Each levelling foot of a 1,300 kg machine needs a post between its cast-iron foot and the base. Heights are from the top of the foot's boss.

- Below: the boss is 36 mm across, with a 16 mm bore 20 mm deep.
- Above: a 15 mm plate tapped M24. Its underside must be adjustable from 47 to 63 mm, and 20 mm higher where the floor dips.
- A lock nut 21.5 mm thick sits under the plate.
- Over the plate is a tube with a 25 mm hole. Its far wall is 107 mm above the plate's underside.
- The fitter turns the post with a spanner at every setting, with the machine's weight on it.
- Worst load: half the machine on one foot, 6.4 kN.
- Indoors, 1,800 a year.

Everything here is round except the spanner's grip, so I turn it from free-cutting steel bar and mill two flats.

The bottom spigot is 16.03 mm in a 16 mm bore, a light press, so post and foot turn as one. It is 18 mm long in a 20 mm hole: the shoulder, not the spigot's end, carries the weight.

At the lowest setting the nut's underside is at 47 - 21.5 = 25.5 mm, so the M24 thread starts at 25 mm. The flats, 21 mm across, lie between 6 and 22 mm, always below the nut.

The highest setting needs 63 + 20 + 15 = 98 mm for a full thread in the plate. I make the post 120 mm. At the lowest setting its top is then 73 mm above the plate's underside, well short of the tube's far wall.

The thread's stress area of about 353 mm² carries 6.4 kN at 18 MPa. Blackening is enough indoors.

CAD program (build123d, mm):

```python
"""Foot stud."""

from build123d import *

FOOT_SOCKET = (16, 18)
STUD = 24
STUD_L = 120
STUD_FLATS = (21, (6, 22))
ADD, CUT = Mode.ADD, Mode.SUBTRACT


def pair(span, middle=0):
    return (middle - span / 2, middle + span / 2)


def outline(*corners):
    """A closed section through corners (u, v), or (u, v, radius) where they are rounded."""
    with BuildSketch() as section:
        Polygon(*[c[:2] for c in corners], align=None)
        for u, v, radius in (c for c in corners if len(c) == 3):
            fillet(section.vertices().sort_by_distance((u, v, 0))[0], radius)
    return section.sketch


def block(xs, ys, zs, mode=ADD):
    with Locations((sum(xs) / 2, sum(ys) / 2, sum(zs) / 2)):
        Box(*[abs(b - a) for a, b in (xs, ys, zs)], mode=mode)


def turned(*corners, mode=ADD):
    """Revolves a half section of (diameter, z) about the z axis."""
    revolve(Plane.XZ * outline(*[(d / 2, *rest) for d, *rest in corners]), Axis.Z, mode=mode)


spigot, deep = FOOT_SOCKET[0] + 0.03, FOOT_SOCKET[1]
with BuildPart() as p:
    turned((0, -deep), (spigot - 2, -deep), (spigot, 1 - deep), (spigot, 0), (STUD, 0), (STUD, STUD_L - 2), (STUD - 4, STUD_L), (0, STUD_L))
    for side in (-1, 1):
        block((side * STUD_FLATS[0] / 2, side * STUD), pair(STUD), STUD_FLATS[1], CUT)

result = p.part
```
